Three live rollers must turn together inside a transformer's tap changer, driven by an earthed spindle. This rotor joins them and insulates them.

Datum is the underside of the contact flange, on the axis.
- Spindle: 12 mm, from above, ending at +21. A 3 mm cross pin, 20 mm long, drives at +29. The fixed neck ends at +40.
- Rollers: upright, 16 mm diameter, 12 mm long, middle at -12, at radius 39.7 and 90°, 210° and 330°. Each moves 2.5 mm inward.
- Behind each roller: a plunger with a head 11.5 wide, 12 high and 10 deep, then a spring 10 mm across and 11 long, giving 23 N.
- A flat lid closes the rotor from below.
- Fixed contacts stand outside radius 46. The bell above is open to radius 27.

It swings ±32° with about 4 N·m. Phases are at 10 kV, tested at 35 kV. Oil reaches 100 °C. 600 a year.

The rotor is drive shaft and insulator in one, so I mould it in BMC, which stays stiff in hot oil. All three pockets open downward and draw straight out of the mould; the lid closes them.

The disc is 88 mm across, 2 mm clear of the contacts. Its pockets reach 4 mm past the rollers' centres, so their walls still guide the rollers sideways. The pockets are 12.4 mm high, for 0.2 mm of play above and below a roller. They narrow behind it to guide the plunger, and end 4.5 mm from the bore. Arms 26 mm wide leave over 4 mm of wall beside each roller.

A 24 mm hub rises to 0.2 mm below the neck. It takes the spindle high up: the spindle's end stays 27 mm above the rollers' tops, so earthed metal never comes between the phases.

The cross pin passes 4,000 / 16 = 250 N into each side of the hub, about 21 MPa on 3 × 4 mm. Three bosses between the arms have pilot holes for the lid's screws.

The model, in CadQuery:

```python
"""Tap rotor; z = 0 lies 58 mm above the brief's datum, the underside of the contact flange."""

from math import cos, radians, sin, sqrt, tan
import cadquery as cq

TAP_PHASE_ANGLES = (210, 90, 330)
TAP_STEP = 16
DRAFT = 1
NECK_END = -18
CONTACT_R = 50
CONTACT_D = 8
ROLLER_D = 16
ROLLER_H = 12
ROLLER_Z = -70
ROLLER_PLAY = 0.2
ROLLER_R = CONTACT_R * cos(radians(TAP_STEP / 2)) - sqrt(((ROLLER_D + CONTACT_D) / 2) ** 2 - (CONTACT_R * sin(radians(TAP_STEP / 2))) ** 2)
PLUNGER_W = 11.5
PLUNGER_HEAD = 10
PLUNGER_TRAVEL = 2.5
CONTACT_SPRING = {"wire": 1.1, "outer": 10, "active_coils": 3.5, "free_length": 15.5, "fitted_length": 11}  # 23 N
SPRING_SEAT_R = ROLLER_R - ROLLER_D / 2 - PLUNGER_HEAD - CONTACT_SPRING["fitted_length"]
ROTOR_D, ROTOR_WEB, ROTOR_ARM_W, ROTOR_HUB_D, ROTOR_COVE = 88, 4, 26, 24, 2
ROTOR_Z = ROLLER_Z - ROLLER_H / 2 - ROLLER_PLAY
LID_SCREW_R = 32
LID_BOSS_D = 9
TAPPING_PILOT = 2.3
TAPPING_DEPTH = 12
SPINDLE_D = 12
CROSS_PIN_D = 3
CROSS_PIN_Z = -29
LID_SCREW_ANGLES = [a + 60 for a in TAP_PHASE_ANGLES]


def polar(r, angle):
    return r * cos(radians(angle)), r * sin(radians(angle))


def turned(x, y, angle):
    c, s = polar(1, angle)
    return x * c - y * s, x * s + y * c


def arms_outline(z, inset):
    """The three arms as one closed wire, drawn in by inset, with rounded corners between them."""
    half, reach = ROTOR_ARM_W / 2 - inset, ROTOR_D / 2 + ROTOR_COVE - inset
    corner = 2 * ROTOR_COVE + inset
    centre = (half + corner) / sin(radians(60))
    start = centre * cos(radians(60))
    angles = sorted(TAP_PHASE_ANGLES)
    wire = cq.Workplane("XY", origin=(0, 0, z)).moveTo(*turned(start, -half, angles[0]))
    for a in angles:
        wire = (
            wire.lineTo(*turned(reach, -half, a))
            .lineTo(*turned(reach, half, a))
            .lineTo(*turned(start, half, a))
            .threePointArc(polar(centre - corner, a + 60), turned(start, -half, a + 120))
        )
    return wire.close().val()


def rotor_pocket():
    """The room for a spring, its plunger and the roller, along +x and open below; its walls are coved into its roof."""
    depth = 2 * (ROLLER_Z - ROTOR_Z)
    seat, step = SPRING_SEAT_R - depth * tan(radians(DRAFT)), ROLLER_R - ROLLER_D / 2 - PLUNGER_TRAVEL - 0.5

    def way(start, width):
        return (
            cq.Workplane("XY", origin=(0, 0, ROTOR_Z))
            .center(start + ROTOR_D / 4, 0)
            .rect(ROTOR_D / 2, width + 4 * ROLLER_PLAY)
            .extrude(depth, taper=DRAFT)
            .edges("not <Z")
            .fillet(ROTOR_COVE)
        )

    return way(seat, PLUNGER_W).union(way(step, ROLLER_D))


def tap_rotor_moulding():
    """Insulating shaft and drive plate; three pockets guide rollers, plungers and springs."""
    web, depth, hub_top = 2 * ROLLER_Z - ROTOR_Z, 2 * (ROLLER_Z - ROTOR_Z), NECK_END - ROLLER_PLAY
    rim, lean = ROTOR_D / 2, tan(radians(DRAFT))

    hub = cq.Workplane("XY", origin=(0, 0, web)).circle(ROTOR_HUB_D / 2).extrude(hub_top - web, taper=DRAFT)
    arms = cq.Solid.makeLoft([arms_outline(ROTOR_Z, depth * lean), arms_outline(web, 0)], True)
    rotor = (
        cq.Workplane("XY", origin=(0, 0, web))
        .circle(ROTOR_D)
        .extrude(ROTOR_WEB)
        .union(hub)
        .union(cq.Workplane(obj=arms))
    )
    for a in LID_SCREW_ANGLES:
        boss = cq.Solid.makeCone(LID_BOSS_D / 2, LID_BOSS_D / 2 + 0.3, depth, cq.Vector(*polar(LID_SCREW_R, a), ROTOR_Z))
        rotor = rotor.union(cq.Workplane(obj=boss))

    # roots of the hub, arms and bosses on the two sides of the web
    def is_root(edge):
        z = edge.Center().z
        return min(abs(z - web), abs(z - web - ROTOR_WEB)) < 0.01 and edge.Length() < ROTOR_D

    rotor = rotor.edges().filter(is_root).fillet(ROTOR_COVE)

    envelope = (
        cq.Workplane("XZ")
        .polyline([
            (0, ROTOR_Z),
            (rim - depth * lean, ROTOR_Z),
            (rim, web),
            (rim - (hub_top - web) * lean, hub_top),
            (0, hub_top),
        ])
        .close()
        .revolve(360, (0, 0, 0), (0, 1, 0))
    )
    rotor = rotor.intersect(envelope)

    pocket = rotor_pocket()
    for a in TAP_PHASE_ANGLES:
        rotor = rotor.cut(pocket.rotate((0, 0, 0), (0, 0, 1), a))
    return rotor


spindle_bore = cq.Workplane("XY", origin=(0, 0, ROTOR_Z)).circle(SPINDLE_D / 2).extrude(NECK_END - ROTOR_Z)
pilots = (
    cq.Workplane("XY", origin=(0, 0, ROTOR_Z))
    .pushPoints([polar(LID_SCREW_R, a) for a in LID_SCREW_ANGLES])
    .circle(TAPPING_PILOT / 2)
    .extrude(TAPPING_DEPTH)
)
cross_pin = (
    cq.Workplane("XZ", origin=(0, 0, CROSS_PIN_Z))
    .circle(CROSS_PIN_D / 2)
    .extrude(ROTOR_HUB_D / 2, both=True)
)

result = tap_rotor_moulding().cut(spindle_bore).cut(pilots).cut(cross_pin)
```
